This cross-member joins the two side plates of a tracked mower at the front and backs up its bumper. The plates' inner faces are 586 mm apart; their tops fold inward over the member with a 5 mm inside bend radius, the fold's underside lying 20 mm above the bumper bolts' axis. Measured from mid-length, four M10 bumper bolts pass through front to rear at ±208 and ±253 mm. Vertical bolts hold a lamp bracket (M8 at ±99 mm) and two lamps (M6 at ±193 and ±231 mm). A post can push the bumper rearward with 1,000 N at the middle. It works outdoors in wet grass, and 600 are needed a year.

The push bends the member like a beam: 1,000 N × 586 mm / 4 = 147 N m if the ends are taken as free to turn. A 40 × 40 × 2 mm square tube in S235 sees about 42 MPa, and its top meets the folds' underside for welding. It is sawn to 586 mm, drilled, welded between the plates and only then powder coated, with the whole frame.

Each end's top edge is ground to a 5 mm bevel, because a square corner would foul the plates' inside bends.

Bolts tightened across a hollow tube would squeeze its 2 mm walls together, so each gets a crush sleeve. One wall has the sleeve's hole, 16, 12 or 10 mm for M10, M8 and M6. The opposite wall has only the bolt's clearance hole, and the sleeve bears on it. Bumper sleeves enter from the front, the others from below. The crossing sleeves at 193 and 208 mm still pass each other with 2 mm between them.

The model, in FreeCAD:

```python
"""Front member."""

import FreeCAD as App
import Part
from FreeCAD import Vector

SIDES = (1, -1)  # left, right
HOLE = {3: 3.4, 4: 4.5, 5: 5.5, 6: 6.6, 8: 9, 10: 11, 12: 13, 20: 21}  # clearance holes
FRAME_X, PLATE_T, PLATE_R = 297, 4, 5  # outer face of the side plates, their thickness and bend radius
FRAME_IN = FRAME_X - PLATE_T
MEMBER = 40
MEMBER_WALL = 2
BUMPER_BOLTS = (253, 208, -208, -253)
SLEEVE = {6: 10, 8: 12, 10: 16}
POD_BOLT = 99
LAMP_X = 212
LAMP_BOLT = 19
MEMBER_HOLES = ((POD_BOLT, 8), (LAMP_X - LAMP_BOLT, 6), (LAMP_X + LAMP_BOLT, 6))


def rounded_bar(size, r):
    """A square bar along x, as long as the member, with its long edges rounded."""
    bar = Part.makeBox(2 * FRAME_IN, size, size, Vector(-FRAME_IN, -size / 2, -size / 2))
    return bar.makeFillet(r, [e for e in bar.Edges if e.BoundBox.XLength > FRAME_IN])


def barrel(d, start, end):
    """A cylinder between two points."""
    way = end - start
    return Part.makeCylinder(d / 2, way.Length, start, way)


def sleeved_hole(size, middle, way):
    """A bolt's hole through a hollow member; the crush sleeve is pressed into the wall that lies this way."""
    return barrel(HOLE[size], middle, middle - way).fuse(barrel(SLEEVE[size], middle, middle + way))


member = rounded_bar(MEMBER, 2 * MEMBER_WALL).cut(rounded_bar(MEMBER - 2 * MEMBER_WALL, MEMBER_WALL))

for s in SIDES:  # each end's top is bevelled to clear the side plate's inside bend
    corners = [
        Vector(s * FRAME_IN, -MEMBER, MEMBER / 2),
        Vector(s * (FRAME_IN - PLATE_R), -MEMBER, MEMBER / 2),
        Vector(s * FRAME_IN, -MEMBER, MEMBER / 2 - PLATE_R),
    ]
    bevel = Part.Face(Part.makePolygon(corners + corners[:1]))
    member = member.cut(bevel.extrude(Vector(0, 2 * MEMBER, 0)))

for x in BUMPER_BOLTS:
    member = member.cut(sleeved_hole(10, Vector(x, 0, 0), Vector(0, -MEMBER, 0)))
for x, size in MEMBER_HOLES:
    for s in SIDES:
        member = member.cut(sleeved_hole(size, Vector(s * x, 0, 0), Vector(0, 0, -MEMBER)))

result = member.removeSplitter()
Part.show(result)
```
